Under an aluminium pressure plate, 377 × 260 mm, goes a light backing that passes the clamping force to a thin deck. Datum: plate centre; x, y in mm.

- The underside carries a glued soft facing, 0.5 thick, and near its rim a 3.5 mm rubber cord that must touch the deck 0.5 before the facing does.
- Studs, 12 in diameter, pass at (−162, 15), (−12, 95), (12, −80), (144, 15), (166, −80).
- M4 × 10 screws go up through it, 12.5 either side of each stud in y, and at (±170, ±114), (±57, ±114).
- M6 heads, 10 × 6, hang from the plate at (±81, ±45).
- Bush collars, 18 × 3, hang at (±84.25, −80) over 10 mm pins, and must be held in.
- Locators, 16 in diameter, rise 7 into it at (−161.25, −80), (127.5, −80). A 10 mm steel sensor target passes at (0, 15).
- Up to 3.7 kN; under 1.5 kg; wet. 50 a year.

The 1.5 kg limit decides the material. Phenolic laminate at 377 × 260 × 8 mm weighs about 1.1 kg, where aluminium would be 2.1 kg.

The 8 mm thickness buries the 6 mm handle-screw heads and the 7 mm of locator. M4 counterbores 5.5 mm deep leave a 2.5 mm floor under each head.

The cord's groove is 4 mm wide and 2.5 mm deep, with its middle 4 mm in from the edge. The cord stands out 1 mm, so it meets the deck 0.5 mm before the facing.

Studs get 14 mm holes, 1 mm clear all round. At the guide pins a recess 19 mm in diameter and 3.5 mm deep takes the bush's collar, and the smaller 13 mm hole below it keeps the bush in. Everything is milled from sheet.

The part in CadQuery (millimetres):

```python
"""Pressure pad."""

import cadquery as cq

CLEAR = {3: 3.4, 4: 4.5, 5: 5.5, 6: 6.6, 8: 9, 10: 11, 12: 13.5}
COUNTERBORE = {4: (8, 5.5), 5: (9, 6), 6: (11, 8), 8: (13.5, 11), 10: (17.5, 11)}
UPPER_R = 5
PLATE_D = 260
PLATE_W = 377
PAD_T = 8
CORD_GROOVE_W = 4
CORD_GROOVE_H = 2.5
CORD_INSET = 4
CORD_R = 8
CORD_LINE = (PLATE_W - 2 * CORD_INSET, PLATE_D - 2 * CORD_INSET, CORD_R)
KEY_PITCH = 19.25
KEY_COLUMNS = range(-9, 9)
KEY_ROWS = [15 - 19 * row for row in range(6)]
TOUCHPAD_CLAMP_Y = 95
CLAMPS = [(-162, KEY_ROWS[0], 0), (-12, TOUCHPAD_CLAMP_Y, 0), (12, KEY_ROWS[-1], 180), (144, KEY_ROWS[0], 0), (166, KEY_ROWS[-1], 180)]
AXES = [(x, y) for x, y, _ in CLAMPS]
KEY_X = {column: AXES[2][0] + column * KEY_PITCH for column in KEY_COLUMNS}
HEAD_HOLE = 13
PAD_HOLE = 14
SEAT_SCREW_Y = 12.5
SEAT_SCREWS = [(x, y + side * SEAT_SCREW_Y) for x, y in AXES for side in (-1, 1)]
HANDLE_X = 81
HANDLE_PITCH = 90
HANDLE_SCREWS = [(x, y) for x in (-HANDLE_X, HANDLE_X) for y in (-HANDLE_PITCH / 2, HANDLE_PITCH / 2)]
GUIDES = [(side * KEY_X[-5], KEY_ROWS[-1]) for side in (1, -1)]  # guide pins and their bushes
GUIDE_BUSH_OD = 15
LOCATORS = [(KEY_X[column], KEY_ROWS[-1]) for column in (-9, 6)]  # round and diamond pin
LOCATOR_RELIEF = 18
SINK = 4
SINK_H = 3.5
PAD_SCREWS = [(x, y) for x in (-170, -57, 57, 170) for y in (-114, 114)]
SENSOR_AT = (0, KEY_ROWS[0])
TARGET_HOLE = 11


def rounded_plate(width, depth, radius, height):
    return cq.Workplane("XY").rect(width, depth).extrude(height).edges("|Z").fillet(radius)


cord_outer, cord_inner = [
    rounded_plate(
        CORD_LINE[0] + side * CORD_GROOVE_W,
        CORD_LINE[1] + side * CORD_GROOVE_W,
        CORD_R + side * CORD_GROOVE_W / 2,
        CORD_GROOVE_H,
    )
    for side in (1, -1)
]

pad = rounded_plate(PLATE_W, PLATE_D, UPPER_R, PAD_T).cut(cord_outer.cut(cord_inner))

# holes from below
pad = (
    pad.copyWorkplane(cq.Workplane("XY"))
    .pushPoints(AXES).circle(PAD_HOLE / 2).cutBlind(PAD_T)
    .pushPoints([SENSOR_AT]).circle(TARGET_HOLE / 2).cutBlind(PAD_T)
    .pushPoints(SEAT_SCREWS + PAD_SCREWS).circle(CLEAR[4] / 2).cutBlind(PAD_T)
    .pushPoints(SEAT_SCREWS + PAD_SCREWS).circle(COUNTERBORE[4][0] / 2).cutBlind(COUNTERBORE[4][1])
    .pushPoints(HANDLE_SCREWS).circle(COUNTERBORE[6][0] / 2).cutBlind(PAD_T)
    .pushPoints(LOCATORS).circle(LOCATOR_RELIEF / 2).cutBlind(PAD_T)
)

# holes from above
pad = (
    pad.copyWorkplane(cq.Workplane("XY", origin=(0, 0, PAD_T)))
    .pushPoints(GUIDES)
    .cboreHole(HEAD_HOLE, GUIDE_BUSH_OD + SINK, SINK_H, PAD_T)  # shuts in the bush's collar
)

result = pad
```
